- Joins the gas spaces of two oil housings at opposite ends of a vacuum pump, so that both stay at the same pressure. It carries only traces of gas and oil mist.
- All sizes lie in one plane through the rear shaft: x along the shaft from the inlet's axis, r outward from the shaft.
- Ends: compression fittings for 10 mm tube, both opening outward. At x = −419 mm the tube bottoms at r = 96 and leaves the nut at r = 110; at x = 140 mm, at r = 128 and r = 142.
- In the way: flanges of r = 140 from x = −204 to −167 mm, and on them the head of an M8 × 25 screw at r = 124 to 137, which stands out to x = −210 mm and must come out toward −x; elsewhere between the ends, the housings reach r = 124 at most.
- The pump's total width is limited, so stay within r = 175.
- One bar outside, vacuum inside; 5 to 40 °C ambient.
- 800 a year.

Both fittings open outward in one plane, so I keep the whole pipe in that plane: it lies flat on the bender and is easy to check. Soft copper tube, 10 × 1 mm, bends to a 15 mm radius and seals well under a compression olive. One bar does nothing to it.

The long runs lie at r = 142, close to the housings. That would hit the flanges, as the tube's inner side is at r = 137, so the pipe bows out to r = 160 there and passes them with 15 mm to spare. The bow begins at x = −253 mm, so the screw can be drawn its 25 mm out beneath it, to x = −235 mm, with 18 mm over its head.

The far end needs a second step outward. From r = 142 down to the fitting's floor at r = 128 there are only 14 mm, less than one bend radius, and no straight would be left for the olive. From r = 160 the straight end is 17 mm long, and the nut covers 14 of it.

The outermost point is r = 165. The pipe is left bare.

The model, in OpenSCAD:

```openscad
// Equalising pipe.

$fn = 96;

STATOR_END_AT = 150;
STATOR_FLANGE_R = 118;
PAD_STOCK = 2;  // skimmed off the cast pads and bosses
HEAD_T = 38;
JOINT_AT = STATOR_END_AT + HEAD_T;
COUPLING_COVER_BACK = 167;
TUBE_WALL = 1;
PIPE_D = 10;
PIPE_BEND_R = 15;
// The next three are radii from the rear shaft.
PIPE_ELBOW_R = 84;
PIPE_RUN = 142;
PIPE_BOW = 160;
PIPE_BOW_AT = 209;
PIPE_BOW_HALF = 44;
PIPE_SWERVE = 42;
PIPE_TURN_AT = 106;
PIPE_RISE = 16;
PIPE_SOCKET = 12;
EXTENSION_LENGTH = 50;
UNION_AT = 140;
UNION_R = STATOR_FLANGE_R - PAD_STOCK;
BACK_SEAT = COUPLING_COVER_BACK - PAD_STOCK;

function heading(a, b) = atan2(b.y - a.y, b.x - a.x);

// Straights and bends through the corner points, as stations [x, y, heading].
function bent_path(points, radius) =
    let (last = len(points) - 1)
    [
        [points[0].x, points[0].y, heading(points[0], points[1])],
        for (i = [1 : last - 1])
            let (
                corner = points[i],
                way_in = heading(points[i - 1], corner),
                way_out = heading(corner, points[i + 1]),
                turn = way_out - way_in,
                side = sign(turn),
                setback = radius * tan(abs(turn) / 2),
                centre = corner - setback * [cos(way_in), sin(way_in)]
                         + side * radius * [-sin(way_in), cos(way_in)],
                steps = ceil($fn * abs(turn) / 360)
            )
            for (k = [0 : steps])
                let (
                    h = way_in + turn * k / steps,
                    p = centre + side * radius * [sin(h), -cos(h)]
                )
                [p.x, p.y, h],
        [points[last].x, points[last].y, heading(points[last - 1], points[last])]
    ];

// From behind the coupling cover, in a bow round the drive headplate, to the stator's far flange.
function equalising_path() =
    let (
        start = -JOINT_AT - BACK_SEAT - EXTENSION_LENGTH - PIPE_RISE,
        near = -PIPE_BOW_AT - PIPE_BOW_HALF,
        far = PIPE_BOW_HALF - PIPE_BOW_AT,
        plan = [
            [start, PIPE_ELBOW_R + PIPE_SOCKET],
            [start, PIPE_RUN],
            [near - PIPE_SWERVE, PIPE_RUN],
            [near, PIPE_BOW],
            [far, PIPE_BOW],
            [far + PIPE_SWERVE, PIPE_RUN],
            [PIPE_TURN_AT - PIPE_SWERVE, PIPE_RUN],
            [PIPE_TURN_AT, PIPE_BOW],
            [UNION_AT, PIPE_BOW],
            [UNION_AT, UNION_R + PIPE_SOCKET]
        ]
    )
    bent_path(plan, PIPE_BEND_R);

// Circle of radius r square to the path at station s.
function ring(s, r) = [
    for (j = [0 : $fn - 1])
        let (t = 360 * j / $fn)
        [s.x - r * cos(t) * sin(s.z), s.y + r * cos(t) * cos(s.z), r * sin(t)]
];

// The skin runs out along the outside of the tube and back along its bore.
module tube(path, d, wall) {
    last = len(path) - 1;
    rings = [
        for (i = [0 : last]) ring(path[i], d / 2),
        for (i = [last : -1 : 0]) ring(path[i], d / 2 - wall)
    ];
    count = len(rings);
    polyhedron(
        points = [for (r = rings) each r],
        faces = [
            for (i = [0 : count - 1], j = [0 : $fn - 1])
                let (
                    here = i * $fn,
                    next = ((i + 1) % count) * $fn,
                    k = (j + 1) % $fn
                )
                each [
                    [here + j, next + j, next + k],
                    [here + j, next + k, here + k]
                ]
        ],
        convexity = 6
    );
}

tube(equalising_path(), PIPE_D, TUBE_WALL);
```
